A drive tray slides into a server bay on two side rails. This is the right one, and it also carries light from the bay's rear to the front.

Datum: x outward from the rail's bearing face, y back, z up (mm).
- Steel side plate, with a thin earthing strip between: M3 × 5 countersunk screws at y 17 and 118.6, z 9.35. Threaded collars there, 3.8 across, stand 0.8 into the rail. A spare hole for the same screw, at y 77, stays empty.
- Peg heads, 3.6 across, stand 0.4 in at y 56.5 and 133.1, z 6. Keep them from backing out.
- Two light pipes, 2.5 across, run along y at x 1.4, z 15.1 and 20.7, to y 148. Their keys, 3 long and 3.8 high, sit at y -11.
- Front frame: 2.6 screw at y -4.5, z 7.7. The rail's front end meets the frame's shoulder at y -15.
- The strip's spring contacts, 3.9 wide, pass out at y 30.3 and 99.6, z 8.6. Its upper edge lies at z 23.2, and a notch in its lower edge, from y 116 to 123 and up to z 5.7, takes a key on the rail.
- Bay wall: x 4.5. Height: z 2 to 27.
- V-0; 100,000 a year.

The rail has to enclose two pipes, clear collars and contacts, and back the peg heads. I mould it in PC-ABS V0 in a plain two-plate tool, so every groove and window opens along x, with 1° of draft on the outer walls. The sides of the pads, 2.2 high, and those of the pipe grooves and the key pocket have the same 1°, since straight ones would drag on the steel as the tool opens. Grooves and pocket widen toward their mouths, so pipes and keys keep their 0.1 of room a side.

The web is 2 thick. Its upper part grows to 4.2 and holds the pipes in grooves 2.7 wide, 2.75 at the mouth, which leaves 1.45 of plastic outside them. A pocket at the front takes their keys. Recesses exactly 0.4 deep bear on the peg heads, while those for the collars are 1.0 deep and leave 0.2 free.

The side plate's screws sit in pads flush with the thick part, 0.3 short of the bay wall. Contact windows are 15.4 × 4.8. The front screw's pad runs into the pad of the nearby window, so no thin blade of tool steel has to stand between them.

The part in FreeCAD (millimetres):

```python
"""Right rail.
x runs outward from the tray's middle, so the bearing face lies at x 51.8; y and z are the brief's.
The adapter is the steel side plate, the liner is the earthing strip, and its tongues are the spring contacts."""

import math

import FreeCAD as App
import Part
from FreeCAD import Vector

HALF = 101.6 / 2
PLUG_Y, BASE_Z = 147.1, 3
SCREW_YS = (PLUG_Y - 28.5 - 101.6, PLUG_Y - 28.5)
SPARE_Y, SCREW_Z = SCREW_YS[1] - 41.6, BASE_Z + 6.35
PEG_YS, PEG_Z = (PLUG_Y - 90.6, PLUG_Y - 14), BASE_Z + 3
T = 0.8
FOIL = 0.2
DRAFT = 1
FLARE = 0.0175 * DRAFT  # what the draft adds to each side, per mm of depth
RAIL_X = HALF + T + FOIL
COLLAR_H, THREAD_D = 1, 3  # collars tapped M3, which the screws engage by three pitches or more
PEG_HEAD = (3.6, 0.6)
RAIL_T, RAIL_ZS, RIGHT_RAIL_Z = 2, (4.3, 24.6), 3.4
SEAM_YS = (-10.3, -15)
EAR_TOP = 26.8
RIGHT_END = 141.5
HOUSING_X, HOUSING_Z, RIDGE_X, PAD_D = 56, 12.2, 53.5, 8
LINER_ZS = (4.9, 23.2)
KEY_YS = (116, 123)
KEY_Z = 5.7
PEG_ROOM = PEG_HEAD[0] / 2 + 0.3
RIGHT_TONGUES = [(30.3, 8.6), (99.6, 8.6)]
TONGUE_WINDOW = (15.4, 4.8)
RIGHT_FIXING = (-4.5, 7.7)
COLLAR_HOLE = THREAD_D + T + 0.5
ADAPTER_SCREW, BEZEL_SCREW, SINK = dict(d=3, head=5.5, rim=0.4), dict(d=2.6, head=5.2, rim=0.2), 0.1
SPOT_FACE = (6.6, 0.25)
PIPE_ZS = (15.1, 20.7)
PIPE_YS = (-25.9, 148)
PIPE_X, PIPE_D, PIPE_KEY_Y, PIPE_KEY = 53.2, 2.5, -11, (3, 3.8)

OUTWARD = Vector(1, 0, 0)


def outline(x, y0, y1, z0, z1, radii):
    """A rectangle across x; the radii run from the corner at y0, z0 by way of y1, z0."""
    corners = [Vector(x, y0, z0), Vector(x, y1, z0), Vector(x, y1, z1), Vector(x, y0, z1)]
    ways = [Vector(0, 0, -1), Vector(0, 1, 0), Vector(0, 0, 1), Vector(0, -1, 0)]
    edges = []
    for i in range(4):
        corner, radius, following = corners[i], radii[i], (i + 1) % 4
        before, after = ways[i], ways[following]
        end = corner + after * radius
        if radius:
            middle = corner + (after - before) * (radius * (1 - math.sqrt(0.5)))
            edges.append(Part.Arc(corner - before * radius, middle, end).toShape())
        edges.append(Part.LineSegment(end, corners[following] - after * radii[following]).toShape())
    return Part.Wire(edges)


def block(x, y0, y1, z0, z1, depth, taper=0, radii=(0, 0, 0, 0)):
    inset = depth * math.tan(math.radians(taper))
    start = outline(x, y0, y1, z0, z1, radii)
    end = outline(
        x + depth,
        y0 + inset,
        y1 - inset,
        z0 + inset,
        z1 - inset,
        [radius - inset if radius else 0 for radius in radii],
    )
    return Part.makeLoft([start, end], True, True)


def rounded(x, spot, width, height, radius, depth, taper):
    y, z = spot
    return block(
        x, y - width / 2, y + width / 2, z - height / 2, z + height / 2, depth, taper, [radius] * 4
    )


def countersink(x, y, z, d, head, rim):
    """The seat and clearance hole of a screw that lies SINK under the face at x."""
    mouth, hole, cone = head / 2 + 0.2, d / 2 + 0.2, 0.2 - SINK - rim
    profile = [(0, 0), (0, mouth), (cone, mouth), (cone + hole - mouth, hole), (-5, hole), (-5, 0), (0, 0)]
    face = Part.Face(Part.makePolygon([Vector(x + along, y + out, z) for along, out in profile]))
    return face.revolve(Vector(x, y, z), OUTWARD, 360)


def rail_holes():
    """Windows for the liner's tongues, and the screw holes."""
    outer = RAIL_X + RAIL_T
    holes = [rounded(RAIL_X, spot, *TONGUE_WINDOW, 1.2, HOUSING_X - RAIL_X, -DRAFT) for spot in RIGHT_TONGUES]
    for y in (*SCREW_YS, SPARE_Y):
        holes.append(countersink(HOUSING_X, y, SCREW_Z, **ADAPTER_SCREW))
    spot_x = outer - SPOT_FACE[1]
    holes.append(Part.makeCylinder(SPOT_FACE[0] / 2, SPOT_FACE[1], Vector(spot_x, *RIGHT_FIXING), OUTWARD))
    holes.append(countersink(spot_x, *RIGHT_FIXING, **BEZEL_SCREW))
    return holes[0].multiFuse(holes[1:])


def inner_hollows():
    """In the right rail: the light pipes' grooves, the pocket for their keys, and room for the adapter's collars and the pegs' heads."""
    groove = PIPE_D + 0.2
    depth = PIPE_X + groove / 2 - RAIL_X
    # Grooves and pocket widen toward the bearing face, where they leave the tool
    mouth = groove / 2 + FLARE * (PIPE_X - RAIL_X)
    along, up = [size / 2 + 0.1 + FLARE * depth for size in PIPE_KEY]
    hollows = []
    for z in PIPE_ZS:
        y = PIPE_YS[0]
        a = Vector(RAIL_X, y, z - mouth)
        b = Vector(PIPE_X, y, z - groove / 2)
        c = Vector(PIPE_X + groove / 2, y, z)
        d = Vector(PIPE_X, y, z + groove / 2)
        e = Vector(RAIL_X, y, z + mouth)
        wire = Part.Wire(
            [
                Part.LineSegment(a, b).toShape(),
                Part.Arc(b, c, d).toShape(),
                Part.LineSegment(d, e).toShape(),
                Part.LineSegment(e, a).toShape(),
            ]
        )
        hollows.append(Part.Face(wire).extrude(Vector(0, PIPE_YS[1] - PIPE_YS[0], 0)))
    pocket = block(
        RAIL_X,
        PIPE_KEY_Y - along,
        PIPE_KEY_Y + along,
        PIPE_ZS[0] - up,
        PIPE_ZS[1] + up,
        depth,
        DRAFT,
    )
    hollows.append(pocket)
    for y in SCREW_YS:
        hollows.append(Part.makeCylinder(COLLAR_HOLE / 2, COLLAR_H, Vector(RAIL_X, y, SCREW_Z), OUTWARD))
    for y in PEG_YS:
        hollows.append(Part.makeCylinder(PEG_ROOM, PEG_HEAD[1] - FOIL, Vector(RAIL_X, y, PEG_Z), OUTWARD))
    return hollows[0].multiFuse(hollows[1:])


# The outer side, with its housing for the light pipes and the pads that lie flush with it
inner, outer = RAIL_X, RAIL_X + RAIL_T
rail = block(inner, SEAM_YS[1], RIGHT_END, RIGHT_RAIL_Z, RAIL_ZS[1], RAIL_T, DRAFT, (0, 4, 2, 0))
foot = block(inner, SEAM_YS[1], 0, 2.4, HOUSING_Z, RAIL_T, DRAFT, (0, 0.5, 0, 0))
housing = block(
    inner, SEAM_YS[1], RIGHT_END, HOUSING_Z, RAIL_ZS[1], HOUSING_X - inner, DRAFT, (0, 0, 2, 0)
)
ridge = Part.Face(
    Part.makePolygon(
        [
            Vector(RIDGE_X, 0, RAIL_ZS[1]),
            Vector(HOUSING_X, 0, RAIL_ZS[1] - 2.8),
            Vector(HOUSING_X, 0, RAIL_ZS[1]),
            Vector(RIDGE_X, 0, RAIL_ZS[1]),
        ]
    )
).extrude(Vector(0, 150, 0))
ear_y0, ear_z0 = SEAM_YS[1] + 0.1, RAIL_ZS[1] - 1
ear = block(
    RIDGE_X + 0.2, ear_y0, 0, ear_z0, EAR_TOP, HOUSING_X - RIDGE_X - 0.2, DRAFT, (0.4, 0.4, 0.4, 0.4)
)
rail = rail.fuse(foot).fuse(housing).removeSplitter().cut(ridge).fuse(ear).removeSplitter()

pad_h = HOUSING_X - outer
pad_top = PAD_D / 2 - pad_h * math.tan(math.radians(DRAFT))
screw_pads = [
    Part.makeCone(PAD_D / 2, pad_top, pad_h, Vector(outer, y, SCREW_Z), OUTWARD) for y in (*SCREW_YS, SPARE_Y)
]
tongue_pads = [
    rounded(outer, spot, *(size + 2.8 for size in TONGUE_WINDOW), 2.6, pad_h, DRAFT) for spot in RIGHT_TONGUES
]
# The front screw's pad runs into that of its tongue; the bridge is a little narrower, so that its drafted sides start within the round pad
bridge_half = PAD_D / 2 - 0.1
bridge = block(
    outer, SCREW_YS[0], RIGHT_TONGUES[0][0], SCREW_Z - bridge_half, SCREW_Z + bridge_half, pad_h, DRAFT
)
pads = bridge.multiFuse(screw_pads + tongue_pads).removeSplitter()
rail = rail.fuse(pads).removeSplitter()

rail = rail.cut(inner_hollows()).cut(rail_holes())

# A lip above the liner, and a key below it
lip_z = LINER_ZS[1] + 0.2
lip = Part.makeBox(T, RIGHT_END - 2, RAIL_ZS[1] - lip_z, Vector(inner - T, 0, lip_z))
key = Part.makeBox(
    FOIL,
    KEY_YS[1] - KEY_YS[0] - 0.4,
    KEY_Z - RIGHT_RAIL_Z - 0.4,
    Vector(inner - FOIL, KEY_YS[0] + 0.2, RIGHT_RAIL_Z + 0.2),
)

result = rail.fuse(lip).fuse(key).removeSplitter()
Part.show(result)
```
